On the trailer, a 285 kg mower is held by straps at four points on its flat, upright steel sides, two on 4 mm plate and two on 2 mm sheet. Design the bracket that each strap's hook grips: the hook is up to 18 mm thick and 35 mm wide, goes in behind the bracket, and pulls straight down with up to 1,000 N, about 22 mm out from the side. The brackets live outdoors among mud and wet grass, and 1,200 a year are needed.

The hook needs a bar standing off a flat face, so I bend a strip of 3 mm S235 into a bridge with two legs and weld the legs to the mower's side. It is laser-cut, bent and tumbled, and powder coated after welding.

The bridge is 50 mm long and stands 24 mm out. That leaves 21 mm behind the bar for an 18 mm hook, and 44 mm between the legs for its 35 mm width.

The strip is 34 mm wide and stands on edge to the pull. A round notch in its lower edge leaves 24 mm at the middle. As a beam on a 47 mm span, the bar sees 1,000 × 47 / 4 = 11,750 N mm on a section modulus of 288 mm³, or 41 MPa. Each leg carries half the load on its full 34 mm width, at about 20 MPa.

The model, in FreeCAD:

```python
"""Tie down. Its legs stand on the mower's side at z = 0; z points out from the side, and -y is down."""

import FreeCAD as App
import Part
from FreeCAD import Vector

PLATE = 3


def block(half, height, radius):
    """A block on z = 0, 34 wide along y, with its two top edges along y rounded."""
    box = Part.makeBox(2 * half, 34, height, Vector(-half, -17, 0))
    edges = [e for e in box.Edges
             if abs(e.CenterOfMass.z - height) < 1e-3 and abs(abs(e.CenterOfMass.x) - half) < 1e-3]
    return box.makeFillet(radius, edges)


bracket = block(25, 24, 2 * PLATE).cut(block(25 - PLATE, 24 - PLATE, PLATE))
hole = Part.makeCylinder(13, PLATE + 1, Vector(0, -20, 24), Vector(0, 0, -1))
bracket = bracket.cut(hole)

result = bracket.removeSplitter()
Part.show(result)
```
